- Swinging arm of a belt tensioner; 30,000 a year.
- Datum: pivot axis and the arm's engine-side face (z = 0, z toward the engine). Angles anticlockwise seen from the engine; idler axis at 180°, 85 mm out.
- Pivot: two bushes, 28 mm outside, 35 x 1.5 mm flanges, seated at z = -14 and 32.9. A 35 mm disc, 3 mm thick, covers the lower flange.
- Idler bearing: 17 mm bore, 24.4 mm inner ring, z = 18 to 35.5. M10 bolt, tip at z = 2.5, 20 kN. Belt load 600 N at z = 26.
- Housing: rim at z = 2.5, 69.2 mm inside, 76.4 outside. Shoulders reach in to radius 31.3 at 268-279° and 342-353°; they limit a 35° clockwise swing. It is turned into place 4.5 mm high.
- Brake shoe on z = 1.5: pushed at radius 25, 192°, on a face leaning 35°, up to 2,100 N with brake friction.
- Torsion spring, resting on the shoe and the arm: left-hand coil of 6.35 mm wire, 52 mm mean diameter. Its underside is at z = 3 at 180° and climbs 7 mm a turn, clockwise. It presses the arm away from the engine with 220 N.
- Rubber seal ring, 68 mm bore.
- Wrench: 1/2 inch square from the front, 121 N m about the pivot.

This shape, with its hub, post, tab and stops, suits die-cast aluminium A380. Hub bore, journal and thread are then cut in one set-up, so that pivot and idler stay parallel.

The belt pulls 26 mm off the arm's face and twists it. The arm is therefore 18 mm deep, a 4 mm web with 3 mm ribs, some of them crossed diagonally. Its 79 mm head covers the housing.

Three lugs, each 28° wide, meet the shoulders. Two are 5 mm high, so they pass under the shoulders during assembly; the third is 10 mm and takes most of the wrench's force. The tab's leaning face is milled. A 69.2 mm deck holds the seal ring stretched.

The post's 24.6 mm shoulder backs the whole inner ring. All but 1 mm of the thread lies behind it, with 16.5 mm of engagement, so the bolt hardly pulls on the journal. The wrench's square, 12.9 mm wide and 16 mm deep, is broached from the front, behind the post.

The model, in build123d:

```python
"""Arm. With stock it is the raw casting."""

from math import asin, cos, degrees, radians, sin, tan
from build123d import *
from build123d.topology import topo_explore_connected_faces

REACH = 85  # pivot to pulley
TRAVEL = 35  # degrees between the stops
DRAFT, ROOT = 2, 0.6  # degrees, and the radius at the root of a cast rib
SLOPE = tan(radians(DRAFT))
FACE = 50
TRACK_R, FLOOR = 34.6, FACE - 3.5
BOSS_END = FACE - 12
HEAD_R, NOSE_R, ARM_EDGE = 39.5, 17, 1.5
BACK, WEB, RIB, CORNER, CROSSING, GATE = -18, 4, 3, 1.6, -47, (14, 2.8)
DECK_R, DECK, HUB_R, HUB_CHAMFER = TRACK_R, 1.5, 18.5, 0.8
WELL_R, WELL_FLOOR = 18, BACK + 4  # the retaining plate lies in this well and closes it but for a narrow gap
POST_R, SHOULDER_R, POST_ROOT = 13, 12.3, 0.5  # the shoulder backs the whole face of the inner ring
SQUARE, SQUARE_DEPTH, SQUARE_CORNER = 12.9, 16, 1  # broached socket for a 1/2 inch square drive (ISO 1174)
STOP_R, STOP_WIDTH, STOP_DRAFT, FIRST_STOP = 31.3, 11, 1.3, 268  # radius, then degrees
LUG_R, LUG_WIDTH, LUG_HEIGHTS = (STOP_R - 0.7, TRACK_R - 0.6), 28, (5, 5, 10)  # width in degrees
LUG_ENDS = [FIRST_STOP + k * (STOP_WIDTH + TRAVEL + LUG_WIDTH) for k in range(3)]
BORE = 10.5
BUSH_D = 28
FLANGE = 1.5
END_PLAY = 0.6
COLLAR = 3
JOURNAL_END = BOSS_END - COLLAR
HUB_END = JOURNAL_END - END_PLAY - FLANGE
HUB_WAIST = (WELL_FLOOR + HUB_END) / 2
WIRE = 6.35
COIL_R = 26
COILS = 5.25
SHOE_FLOOR = 1.5
NOSE_H = 7.3
SHOE_TAIL, TIP, SHOE_NOSE = 62, 180, 192  # degrees round the pivot
TAB_R, TAB_WIDTH, RAMP_R, WEDGE = (21.5, 29.5), 26, 25, 35  # the tab's face leans by WEDGE degrees and presses the shoe outward
RAMP = Rot(0, 0, SHOE_NOSE) * Pos(RAMP_R, 0) * Rot(0, 0, WEDGE)
SEAT_H = 0.5  # the wire's least height over the cup's floor
COIL_START, COIL_END = DECK + SHOE_FLOOR + WIRE / 2, FLOOR - SEAT_H - WIRE / 2
PITCH = (COIL_END - COIL_START) / COILS
PULLEY_FRONT = FACE - 7
BEARING_BORE = 17
BEARING_W = 17.5
FRONT_RECESS = 6
LIP = 1.5
POST_D = BEARING_BORE - 0.01  # g6
BEARING_FRONT = PULLEY_FRONT - FRONT_RECESS - LIP
SHOULDER = BEARING_FRONT - BEARING_W
SHEET = 1
BOLT_D = 10
POST_END = BEARING_FRONT + SHEET + 1
THREAD_START, THREAD_END = SHOULDER - 16, SHOULDER + 1  # behind the shoulder, so that the bolt doesn't pull on the journal


def polar(r, angle):
    return r * cos(radians(angle)), r * sin(radians(angle))


def section(*corners):
    """Half a section to revolve about z, from corners (r, z) or (r, z, radius)."""
    with BuildSketch(Plane.XZ) as half:
        Polygon(*[c[:2] for c in corners], align=None)
        for r, z, radius in (c for c in corners if len(c) == 3):
            fillet(half.vertices().sort_by_distance((r, z, 0))[0], radius)
    return half.sketch


def sector(r0, r1, a0, a1, z, grow=0.0, corner=0.0):
    """A piece of a ring at height z between two radii and two angles, grown all round."""
    with BuildSketch(Plane((0, 0, z), x_dir=polar(-1, (a0 + a1) / 2), z_dir=(0, 0, 1))) as ring:
        Circle(r1 + grow)
        Circle(r0 - grow, mode=Mode.SUBTRACT)
        for angle in (90 + (a1 - a0) / 2, -90 - (a1 - a0) / 2):
            with Locations(polar(2 * r1 - grow, angle)):
                Rectangle(4 * r1, 4 * r1, rotation=angle, mode=Mode.INTERSECT)
        if corner:
            fillet(ring.vertices(), corner)
    return ring.sketch


def drafted(sketch, height, draft=DRAFT):
    """Ribs or cores that narrow away from their sketch, upward or downward."""
    solids = [Solid.extrude_taper(face, (0, 0, abs(height)), draft) for face in sketch.faces()]
    return solids if height > 0 else [solid.mirror(Plane.XY.offset(sketch.faces()[0].center().Z)) for solid in solids]


def roots(part, low, high):
    """The sharp inside corners of a casting or moulding between two heights."""
    def is_root(edge):
        normals = [Face(face).normal_at(edge @ 0.5) for face in topo_explore_connected_faces(edge, part)]
        return len(normals) == 2 and normals[0].dot(normals[1]) < 0.9 and part.is_inside(edge @ 0.5 + (normals[0] - normals[1]) * 0.05)
    return part.edges().filter_by_position(Axis.Z, low, high).filter_by(is_root)


def arm_outline(inset=0.0):
    angle = 90 + degrees(asin((HEAD_R - NOSE_R) / REACH))
    (hx, hy), (nx, ny) = polar(HEAD_R - inset, angle), polar(NOSE_R - inset, angle)
    with BuildSketch() as outline:
        with BuildLine():
            ThreePointArc((hx, -hy), (HEAD_R - inset, 0), (hx, hy))
            Line((hx, hy), (nx - REACH, ny))
            ThreePointArc((nx - REACH, ny), (inset - NOSE_R - REACH, 0), (nx - REACH, -ny))
            Line((nx - REACH, -ny), (hx, -hy))
        make_face()
    return outline.sketch


stock = 0.0

post, journal = Pos(-REACH, 0), POST_D / 2
with BuildPart() as arm:
    add(drafted(arm_outline(), BACK))
    fillet(arm.edges().group_by(Axis.Z)[-1], ARM_EDGE)
    fillet(arm.edges().group_by(Axis.Z)[0], 0.8)
    # Ribbed back
    with BuildSketch(Plane.XY.offset(BACK)):
        add(arm_outline(RIB + CORNER - BACK * SLOPE))
        Circle(WELL_R + RIB + CORNER, mode=Mode.SUBTRACT)
        with Locations(post):
            Circle(NOSE_R + CORNER - 0.5, mode=Mode.SUBTRACT)
        with PolarLocations(HEAD_R - 10, 5, -110, 275):
            Rectangle(24, RIB + 2 * CORNER, mode=Mode.SUBTRACT)
        with Locations((CROSSING, 0)):
            for angle in (-52, 0, 52):
                Rectangle(REACH, RIB + 2 * CORNER, rotation=angle, mode=Mode.SUBTRACT)
        with Locations(post), PolarLocations(SQUARE / 2 + RIB + CORNER + 0.5, 4):
            Rectangle(1, 2.5)
        offset(amount=CORNER)
    extrude(amount=-BACK - WEB, taper=2.5, mode=Mode.SUBTRACT)
    fillet(arm.edges().filter_by_position(Axis.Z, -WEB - 0.01, -WEB + 0.01), 0.8)
    # Land where the gate is trimmed off
    with Locations((HEAD_R, 0, -ARM_EDGE)):
        Box(2, *GATE, align=(Align.MAX, Align.CENTER, Align.MAX))
    # Deck for the seal, and the hub
    revolve(section((0, 0), (DECK_R, 0), (DECK_R, DECK), (HUB_R, DECK, 1), (HUB_R - HUB_END * SLOPE / 2, HUB_END + stock), (0, HUB_END + stock)), Axis.Z)
    # The tab that drives the shoe, two seats for the spring, and the stop lugs
    with BuildSketch(Plane.XY.offset(DECK), mode=Mode.PRIVATE) as tab:
        add(sector(*TAB_R, TIP, SHOE_NOSE + TAB_WIDTH, 0))
        with Locations(RAMP * Pos(0, -0.6)):
            Rectangle(30, 30, align=(Align.CENTER, Align.MAX), mode=Mode.SUBTRACT)
        fillet(tab.vertices(), 0.8)
    add(drafted(tab.sketch, NOSE_H))
    for angle in (SHOE_TAIL - 3, -60):
        add(drafted(sector(COIL_R - 3, COIL_R + 2, angle - 10, angle, DECK, corner=0.8), SHOE_FLOOR + PITCH * (TIP - angle) / 360))
    for end, height in zip(LUG_ENDS, LUG_HEIGHTS):
        add(drafted(sector(*LUG_R, end - LUG_WIDTH, end, DECK, corner=0.6), height, STOP_DRAFT))
    fillet(roots(arm.part, DECK - 0.1, HUB_END), ROOT)
    if not stock:  # the tab's face is cast proud, and milled square to the deck
        with BuildSketch(Plane(RAMP * Pos(0, 0, DECK) * Rot(0, 90, 0)), mode=Mode.PRIVATE) as cut:
            RectangleRounded(NOSE_H + 1, 4, POST_ROOT, align=(Align.MAX, Align.MAX))
        extrude(cut.sketch, 6.2, both=True, mode=Mode.SUBTRACT)
    # Post with the bearing's journal
    revolve(post * section((0, -1), (POST_R + 2, -1), (POST_R + 2, 0), (POST_R, 0, 1.5), (SHOULDER_R, SHOULDER + stock),
                           (journal + 2 * stock, SHOULDER + stock, POST_ROOT), (journal + stock, POST_END), (0, POST_END)), Axis(post))
    # Square drive behind the post, room for its chips, and the bolt's thread
    with BuildSketch(Plane.XY.offset(BACK)):
        with Locations(post):
            RectangleRounded(SQUARE - stock, SQUARE - stock, SQUARE_CORNER)
    extrude(amount=SQUARE_DEPTH, taper=1 if stock else 0, mode=Mode.SUBTRACT)
    cored = [(3.4, THREAD_START), (4.6, POST_END)]
    tapped = [(BOLT_D / 2, THREAD_START), (BOLT_D / 2, THREAD_END), (BORE / 2, THREAD_END + 0.1), (BORE / 2, POST_END)]
    floor = BACK + SQUARE_DEPTH
    revolve(post * section((0, floor), (5.9, floor), (5.7, THREAD_START, ROOT), *(cored if stock else tapped), (0, POST_END)), Axis(post), mode=Mode.SUBTRACT)
    # Well for the retaining plate, and the bushes' seat
    bore = BUSH_D / 2
    mouth = [(bore - stock, HUB_END + stock)] if stock else [(bore, HUB_END - HUB_CHAMFER), (bore + HUB_CHAMFER, HUB_END)]
    revolve(section((0, BACK), (WELL_R + 0.3, BACK), (WELL_R, WELL_FLOOR, 0.4), (bore + HUB_CHAMFER, WELL_FLOOR), (bore - stock, WELL_FLOOR + HUB_CHAMFER + stock),
                    (bore - 2.5 * stock, HUB_WAIST), *mouth, (0, HUB_END + stock)), Axis.Z, mode=Mode.SUBTRACT)

result = arm.part
```
